The claw of our robot rolls on a hollow spindle. Design the front end of its gear housing, which holds the spindle's front bearing.

Datum: the housing's flat front face, on the roll axis. The housing is 56 mm wide and reaches from 29 above the axis to 60 below.

- Sealed ball bearing 35 x 47 x 7, its middle 18.5 in front of the face. It takes 490 N radially and 300 N of thrust either way. The spindle is 38.4 mm thick in front of it.
- Pinion shaft, 35 below the axis: its 8 mm journal ends 8 in front of the face and needs a 12 x 8 needle bearing, for up to 670 N.
- Two 4 mm dowels, 22.5 to each side and 26 below.
- M4 threads 22 to each side and 23 above, and 21 to each side and 53 below.

A 54 mm flange turns 25 in front of the face. Rain and dirt; 100 a year.

The two bearings must keep the gear centres, so their seats and the dowel holes belong in one piece. I mill it from 6061-T6, from both ends, and cut the ball bearing's seat, its groove, the needle bearing's hole and the dowel holes in one set-up.

The seat is bored to 47 K7 from the housing side. A 2 mm lip in front takes the outward pull: 300 N / (π × 47 × 2) = 1 MPa in shear. A snap ring behind the bearing takes the inward push. The lip's 42 mm bore clears the spindle.

That makes the upper part 24 mm thick, 1 mm short of the turning flange. Below, 13 mm are enough: the needle bearing's hole is 8.5 mm deep and stays closed in front, which keeps dirt out. The outline continues the housing's, and the screw heads are sunk.

The model, in FreeCAD:

```python
"""Claw nose. Holds the 6807 bearing between its lip and a snap ring, and the pinion's outer needle bearing; two dowels line it up with the housing."""

import FreeCAD as App
import Part
from FreeCAD import Vector

CLAW_HALF = 28
CLAW_TOP = 29
ROLL_TEETH = 48
PINION_TEETH = 22
ROLL_SEAT_D, ROLL_SEAT, ROLL_GROOVE = 46.995, (15, 22), (48.2, 1.6)  # 47 K7 for the 6807 bearing, its place in the nose, and the groove for an SB 47 snap ring
ROLL_CENTRES = (ROLL_TEETH + PINION_TEETH) / 2
CLEAR = {2.5: 2.9, 3: 3.4, 4: 4.5, 5: 5.5, 6: 6.6, 8: 9}
CENTRE = [(0, 0)]


def grid(xs, ys):
    return [(x, y) for x in xs for y in ys]


def both(v, middle=0):
    return middle - v, middle + v


CLAW_SCREWS = grid(both(22), [23]) + grid(both(21), [-53])
NOSE_DOWELS = grid(both(22.5), [-26])


def outline(bottom, bottom_r, top_r, z):
    """A face across the claw's width, from bottom to CLAW_TOP, with rounded corners."""
    corners = [
        (-CLAW_HALF + bottom_r, bottom + bottom_r, bottom_r, 180),
        (CLAW_HALF - bottom_r, bottom + bottom_r, bottom_r, 270),
        (CLAW_HALF - top_r, CLAW_TOP - top_r, top_r, 0),
        (-CLAW_HALF + top_r, CLAW_TOP - top_r, top_r, 90),
    ]
    arcs = [Part.makeCircle(r, Vector(x, y, z), Vector(0, 0, 1), a, a + 90) for x, y, r, a in corners]
    edges = []
    for here, then in zip(arcs, [*arcs[1:], arcs[0]]):
        edges.append(here)
        start, end = here.valueAt(here.LastParameter), then.valueAt(then.FirstParameter)
        if start.distanceToPoint(end) > 1e-6:
            edges.append(Part.makeLine(start, end))
    return Part.Face(Part.Wire(edges))


def drill(shape, d, z0, z1, points=CENTRE):
    for x, y in points:
        shape = shape.cut(Part.makeCylinder(d / 2, z1 - z0, Vector(x, y, z0)))
    return shape


ROLL_MOTOR_AT = [(0, -ROLL_CENTRES)]
NOSE_GROOVE = (ROLL_GROOVE[0], ROLL_SEAT[0] - ROLL_GROOVE[1], ROLL_SEAT[0])

nose = outline(-ROLL_CENTRES - 25, 10, 7, 0).extrude(Vector(0, 0, 13))
nose = nose.fuse(outline(-CLAW_HALF, CLAW_HALF, 7, 13).extrude(Vector(0, 0, 24 - 13))).removeSplitter()
nose = drill(nose, 42, 0, 24)
nose = drill(nose, ROLL_SEAT_D, 0, ROLL_SEAT[1])
nose = drill(nose, *NOSE_GROOVE)
nose = drill(nose, 11.98, 0, 8.5, ROLL_MOTOR_AT)
nose = drill(nose, 4.02, 0, 7, NOSE_DOWELS)
nose = drill(nose, CLEAR[4], 0, 24, CLAW_SCREWS)
nose = drill(nose, 8, 6.5, 24, CLAW_SCREWS)

result = nose
Part.show(result)
```
